Design the body that holds the motor in a robot joint's drive. Depths count back from its front face.

- **Link:** an 85 mm bore with a seat 34 deep. Eight M4 screws on a 75 mm circle (every 30°, without 0, 90, 180 and 270°) run right through into the link; a 4 mm dowel, 10 long, at 180° is shared half and half.
- **Front:** a plate with a 67.96 mm spigot, 1.5 deep. Four M4 screws at the omitted angles reach 7.5 mm in.
- **Stator:** 67.96 mm across, bonded. Its core lies 7 to 23 deep, its windings 2 to 28. A 3.5 mm lead in a 4.5 mm sleeve leaves at 0°, through a 6 mm hole in the link, 30.55 mm from the axis.
- **Rotor:** a 25 × 32 × 4 bearing plus a 0.5 mm shim, open to the front at 28.5 deep; they take thrust.
- **Brake:** 56 mm across, with a 34 mm centring bore 2 deep; three M2.5 screws on 51 mm at 90, 210 and 330°.

Peak torque through the clamped faces is 157 N m. Two an arm, 200 a year.

Stator, bearing and front plate must share one axis, so a single cup is turned from 6061-T6 bar, which also leads the motor's heat into the link. Holes are drilled and tapped from both ends.

The outside is 84.96 mm, a sliding fit in the link. The 68 mm bore takes both the stator and the plate's spigot, so the two are centred by one cut. It ends in a shoulder at 23 mm that sets the stator's depth. Below that, the bore is 65.5, and the windings clear the floor by 0.5.

The wall is where everything meets: 4.5 mm screw holes on the 75 mm circle leave 1.25 mm to the stator and 2.7 to the outside.

The floor is 5.5 mm thick. Its pocket is 4.5 deep for bearing and shim, and a spigot 1.8 mm high behind it centres the brake. That spigot also thickens the bearing's shoulder to 2.8 mm, which takes the thrust. A slot at 0° lets the lead out.

CAD program (CadQuery, mm):

```python
"""Motor housing 25. A cup for the stator, with the rear rotor bearing in its floor and a spigot for the brake.

Its front face lies at z = -6, and depths run from there toward -z.
"""

import math
import cadquery as cq

PLAY = 0.04  # of pilots and bonded seats, off the shaft
LEAD_IN = 0.5
EDGE = 0.3
METRIC = {  # pitch, clearance hole
    2.5: (0.45, 2.9), 4: (0.7, 4.5),
}
BEARING_WIDTH, SHIM = 4, 0.5
REAR_WALL, REAR_SPIGOT = 5.5, 1.8
BRAKE_ANGLES = [90, 210, 330]
MOTOR_LEAD_ANGLE = 0
SLEEVE_WALL = 0.5

outside, spline, race = 85, 10, 31.5
screw, screws, shorts, circle, short = 4, 12, 4, 75, 55
dowel, dowel_long, key_angle = 4, 10, 180
bearing, stator, stack = 32, 68, 16
plate, housing = 6, 34
brake, brake_screw, lead = 56, 2.5, 3.5

top = spline + race
back = -plate - housing
stator_long = housing - 8
stator_mid = -plate - 2 - stator_long / 2
brake_circle = brake - 2 * brake_screw
lead_radius = (brake + lead) / 2 + 0.8
gear_angles = [360 * k / screws for k in range(screws)]
short_angles = [360 * k / shorts for k in range(shorts)]
tie_angles = [angle for angle in gear_angles if angle not in short_angles]


def circle_of(diameter, angles):
    return [(diameter / 2 * math.cos(math.radians(a)), diameter / 2 * math.sin(math.radians(a))) for a in angles]


floor, shoulder, rear = back + REAR_WALL, stator_mid - stack / 2, back - REAR_SPIGOT
seat = floor - BEARING_WIDTH - SHIM
outer_r = (outside - PLAY) / 2
spigot_r = (bearing + 2 - PLAY) / 2
bearing_r, stop_r = bearing / 2, (bearing - 2.6) / 2
stator_r, room_r = stator / 2, (stator - 2.5) / 2

part = (
    cq.Workplane("XZ")
    .polyline([
        (stator_r, -plate - EDGE), (stator_r + EDGE, -plate),
        (outer_r - EDGE, -plate), (outer_r, -plate - EDGE),
        (outer_r, back + LEAD_IN), (outer_r - LEAD_IN, back),
        (spigot_r, back), (spigot_r, rear + EDGE), (spigot_r - EDGE, rear),
        (stop_r, rear), (stop_r, seat), (bearing_r, seat),
        (bearing_r, floor - EDGE), (bearing_r + EDGE, floor),
        (room_r, floor), (room_r, shoulder), (stator_r, shoulder),
    ])
    .close()
    .revolve(360, (0, 0, 0), (0, 1, 0))
)

# The motor lead's way through the housing's floor, to just past the stator's shoulder.
slot_width = lead + 2 * SLEEVE_WALL + PLAY
lead_slot = (
    cq.Workplane("XY", origin=(0, 0, back))
    .center(lead_radius - 1.5, 0)
    .slot2D(3 + slot_width, slot_width)
    .extrude(shoulder + 0.5 - back)
    .rotate((0, 0, 0), (0, 0, 1), MOTOR_LEAD_ANGLE)
)
part = part.cut(lead_slot)

front_plane = cq.Workplane("XY", origin=(0, 0, -plate))
back_plane = cq.Workplane("XY", origin=(0, 0, back))

# Clearance holes for the tie screws
part = part.cut(
    front_plane.pushPoints(circle_of(circle, tie_angles)).circle(METRIC[screw][1] / 2).extrude(-housing)
)

# Threads for the short screws; a blind one runs 1.6 pitches further.
pitch = METRIC[screw][0]
thread_depth = short - top - plate + 1.6 * pitch
short_places = circle_of(circle, short_angles)
part = part.cut(front_plane.pushPoints(short_places).circle(screw / 2).extrude(-thread_depth))
part = part.cut(
    front_plane.pushPoints(short_places).circle((screw - pitch) / 2).extrude(-thread_depth - 1.6 * pitch)
)

# Threads for the brake's screws, through the floor
part = part.cut(
    back_plane.pushPoints(circle_of(brake_circle, BRAKE_ANGLES)).circle(brake_screw / 2).extrude(REAR_WALL)
)

# The dowel between motor housing and socket, which clocks the module and backs up the tie screws' friction.
part = part.cut(
    back_plane.pushPoints(circle_of(circle, [key_angle])).circle(dowel / 2).extrude(dowel_long / 2 + 1)
)

result = part
```
